The fixed half of a clamp that holds a welding torch on a robot's bracket. The torch must return to the same place and angle after every change.

Datum: the torch's upright axis, 12 mm below the collar that ends its grip; x points away from the bracket. The grip is 38 mm in diameter and runs from z −16 to a collar at z 12. On its bracket side it has a keyway 4 mm wide, 3.5 mm deep and 22 mm long, from z −11 to 11. The bracket's flat face is at x −32 and is 28 mm wide. It has two M5 clearance holes at y ±6.5 and two 4 mm reamed holes at z ±8. The loose half of the clamp pulls up with two M5 screws at y ±26.5. Take 120 N at 100 mm from the axis. Heat and spatter. 400 a year.

I mill this from 6061-T6 plate: the outline is one profile, 24 mm high, so it fits under the torch's collar with room below. It is left bare.

The 38 mm bore stops 0.4 mm short of the torch's axis. With the same gap on the loose half, the screws pull on the torch before the halves meet.

Behind the bore 13 mm of metal remains. Two 4 mm dowels go right through it: they locate the seat on the bracket, and their ends reach 3 mm into the keyway, which fixes the torch's angle. The two M5 threads from the bracket lie beside them and stop short of the bore.

The ears reach y ±34 and are tapped M5 right through, with 5 mm of metal between thread and bore. Toward the bracket the sides taper to 26 mm.

CAD program (CadQuery, mm):

```python
"""Clamp seat."""

import cadquery as cq

BRACKET_WIDTH = 28
BRACKET_FRONT = 94
TORCH_X, CLAMP_HEIGHT, TORCH_GRIP, CLAMP_GAP = 126, 24, 38, 0.4
BACK = BRACKET_FRONT - TORCH_X  # the face against the bracket

half = [(-CLAMP_GAP, 34), (-8, 34), (-12, 32.5), (BACK, BRACKET_WIDTH / 2 - 1)]
CLAMP_SEAT = [*half, *((x, -y) for x, y in reversed(half))]

# M5 threads for the seat's bolts: thread 9 deep, core drilled 11 deep, ending in the drill's point
THREAD_D, CORE_D = 5, 4.2
THREAD_DEPTH, CORE_DEPTH = 9, 11
seat_bolt_hole = (
    cq.Workplane("XY")
    .polyline([
        (0, 0),
        (0, THREAD_D / 2),
        (THREAD_DEPTH, THREAD_D / 2),
        (THREAD_DEPTH, CORE_D / 2),
        (CORE_DEPTH, CORE_D / 2),
        (CORE_DEPTH + 0.6 * CORE_D / 2, 0),
    ])
    .close()
    .revolve(360, (0, 0), (1, 0))
)

# they go through the seat, and key the torch
pin_holes = (
    cq.Workplane("YZ", origin=(BACK, 0, 0))
    .pushPoints([(0, 8), (0, -8)])
    .circle(4 / 2)
    .extrude(13.3)
)

# M5 threads for the clamp's bolts, right through
clamp_bolt_holes = (
    cq.Workplane("YZ", origin=(-CLAMP_GAP, 0, 0))
    .pushPoints([(53 / 2, 0), (-53 / 2, 0)])
    .circle(THREAD_D / 2)
    .extrude(-21.3)
)

seat = (
    cq.Workplane("XY")
    .polyline(CLAMP_SEAT)
    .close()
    .extrude(CLAMP_HEIGHT / 2, both=True)
    .cut(cq.Workplane("XY").circle(TORCH_GRIP / 2).extrude(CLAMP_HEIGHT, both=True))
    .cut(seat_bolt_hole.translate((BACK, 13 / 2, 0)))
    .cut(seat_bolt_hole.translate((BACK, -13 / 2, 0)))
    .cut(pin_holes)
    .cut(clamp_bolt_holes)
)

result = seat
```
